Three motors stand in a row on a plate at the back of the forearm. Between them are two windows through which a fitter leads the drive belts on and checks their tension. Each window needs a closure that keeps out dust and splashing water (IP65) and opens with one hand tool.

From the window's centre:
- The opening is 98 mm long and 28 mm high, with 8 mm corners, in a flat machined face.
- There is an M6 thread, 10 mm deep, 57 mm to each side.
- Above and below, the motors and their adjusting slides leave 23 mm free on each side of the centre line.

The face will be bedded in liquid flange sealant. There is no load beyond a hand's push. Two per robot, so 2,000 a year.

A flat plate on sealant is enough here, since nothing presses on it from inside. It is 2 mm DC01 sheet, laser cut complete with its holes, tumbled to take off the edges, and powder coated.

The size comes from the seal and the room. At 132 × 42 mm it overlaps the window by 7 mm above and below and by 17 mm at each end, so there is a closed band of sealant all round. The height leaves 2 mm to the parts above and below. The ends are longer because the two screws stand there, outside the opening, with 9 mm of plate beyond each hole's centre.

Both holes are 6.6 mm for M6. Two screws keep the check of a belt quick. The cover is symmetrical, so it fits either window and cannot go on the wrong way round.

The part in build123d (millimetres):

```python
"""Belt window cover."""

import math
from dataclasses import dataclass
from build123d import *

SHEET = 2


def corners(width, height, *radius, x=0, y=0):
    return [(x + u * width / 2, y + v * height / 2, *radius) for u, v in ((-1, -1), (1, -1), (1, 1), (-1, 1))]


CENTRE = ((0, 0),)


def blends(points):
    """Start, middle and end of the arc at each corner (x, y, radius); a corner (x, y) is one point."""
    out = []
    for a, b, c in zip(points[-1:] + points[:-1], points, points[1:] + points[:1]):
        p = Vector(b[:2])
        if len(b) < 3:
            out.append((p,))
            continue
        u, v = (Vector(a[:2]) - p).normalized(), (Vector(c[:2]) - p).normalized()
        half = math.acos(u.dot(v)) / 2
        leg = b[2] / math.tan(half)
        out.append((p + u * leg, p + (u + v).normalized() * (b[2] / math.sin(half) - b[2]), p + v * leg))
    return out


def outline(points):
    arcs, edges = blends(points), []
    for arc, following in zip(arcs, arcs[1:] + arcs[:1]):
        if len(arc) == 3:
            edges.append(Edge.make_three_point_arc(*arc))
        if (arc[-1] - following[0]).length > 1e-5:
            edges.append(Edge.make_line(arc[-1], following[0]))
    return Wire(edges)


CUT = Mode.SUBTRACT


def pad(plane, points, height, mode=Mode.ADD):
    extrude(plane * Face(outline(points)), amount=height, dir=plane.z_dir, mode=mode)


def boss(plane, d, height, mode=Mode.ADD, spots=CENTRE):
    with BuildSketch(plane) as sketch:
        with Locations(*spots):
            Circle(d / 2)
    extrude(sketch.sketch, amount=height, mode=mode)


def machine(*features):
    if features:
        add([solid for feature in features for solid in feature.solids()], mode=CUT)


def clear(screw):
    return {3: 3.4, 4: 4.5, 5: 5.5, 6: 6.6, 8: 9, 10: 11, 12: 13.5, 16: 17.5}[screw]


@dataclass
class Flat:
    """Cut from sheet: an outline, windows, round holes as (diameter, spots), and what is machined afterwards."""
    thickness: float
    points: list
    windows: list = ()
    holes: list = ()
    cuts: list = ()


WINDOW_SPOTS = [(-57, 0), (57, 0)]
WINDOW_COVER = Flat(SHEET, corners(132, 42, 8), [], [(clear(6), WINDOW_SPOTS)])
piece = WINDOW_COVER

with BuildPart() as part:
    pad(Plane.XY, piece.points, piece.thickness)
    for window in piece.windows:
        pad(Plane.XY, window, piece.thickness, CUT)
    for d, spots in piece.holes:
        boss(Plane.XY, d, piece.thickness, CUT, spots)
    machine(*piece.cuts)

result = part.part
```
